- Supports the far end of a feed auger where it comes out through a hopper's rear wall, and closes the opening there.
- The wall is 1 mm sheet with a round port of 74 mm, through which the 70 mm auger is drawn for cleaning.
- Datum: the port's centre. M6 threads sit in the wall 60 mm to the left and right of it.
- The auger ends in a stainless journal of 15.85 mm diameter. Its shoulder stops 3 mm short of the wall's outer face, and the journal reaches 8 mm beyond that face.
- An identical port lies 180 mm to one side, on the same level.
- 100 rpm in short bursts. Allow 100 N sideways for the auger and its feed; thrust is taken elsewhere.
- Dry, dusty feed inside, wash water outside, no greasing.
- Yearly need: 400.

In dust and wash water a ball bearing would need seals of its own, and the duty here is light. The journal slides at 100 / 60 × π × 16 = 84 mm/s. 100 N on 16 × 8 mm is 0.8 MPa. Plain acetal runs dry at that against stainless steel, so the whole block can be the bearing.

I mill it from 10 mm plate. A disc of 88 mm covers the 74 mm port with 7 mm to spare all round. Two ears 22 mm wide carry 7 mm holes at 120 mm spacing, and the block is 142 mm long overall, so two fit side by side at 180. The ears run into the disc with 6 mm fillets.

The bore is 16 mm, which gives 0.15 mm of clearance for dust and for acetal's swelling. Its edge on the wall's side is chamfered, which leads the journal in. With two screws out the block pulls off and leaves the port free for the auger.

CAD program (OpenSCAD, mm):

```openscad
// End bearing. Also closes the port in the rear wall.
// The origin is on the port's axis, in the block's outer face; the face at z = 10 lies on the wall.

$fn = 96;

SHEET_CLEAR = 7;  // clearance hole for M6, with play to meet the wall's threads
AUGER_PORT = 74;
END_BLOCK_T = 10;
END_BLOCK_SPAN = 120;
END_JOURNAL = 16;
d = AUGER_PORT + 14;
span = END_BLOCK_SPAN;
lug_w = 22;
corner_r = 6;
chamfer = 0.5;
eps = 0.01;

module outline() {
    // round the inner corners where the lugs meet the disc
    offset(r = -corner_r) offset(delta = corner_r) {
        circle(d = d, $fn = 192);
        hull()
            for (x = [-span / 2, span / 2])
                translate([x, 0]) circle(d = lug_w);
    }
}

module journal_hole() {
    translate([0, 0, -eps])
        cylinder(d = END_JOURNAL, h = END_BLOCK_T + 2 * eps);
    translate([0, 0, END_BLOCK_T - chamfer])
        cylinder(r1 = END_JOURNAL / 2, r2 = END_JOURNAL / 2 + chamfer + eps, h = chamfer + eps);
}

difference() {
    linear_extrude(END_BLOCK_T) outline();
    journal_hole();
    for (x = [-span / 2, span / 2])
        translate([x, 0, -eps])
            cylinder(d = SHEET_CLEAR, h = END_BLOCK_T + 2 * eps);
}
```
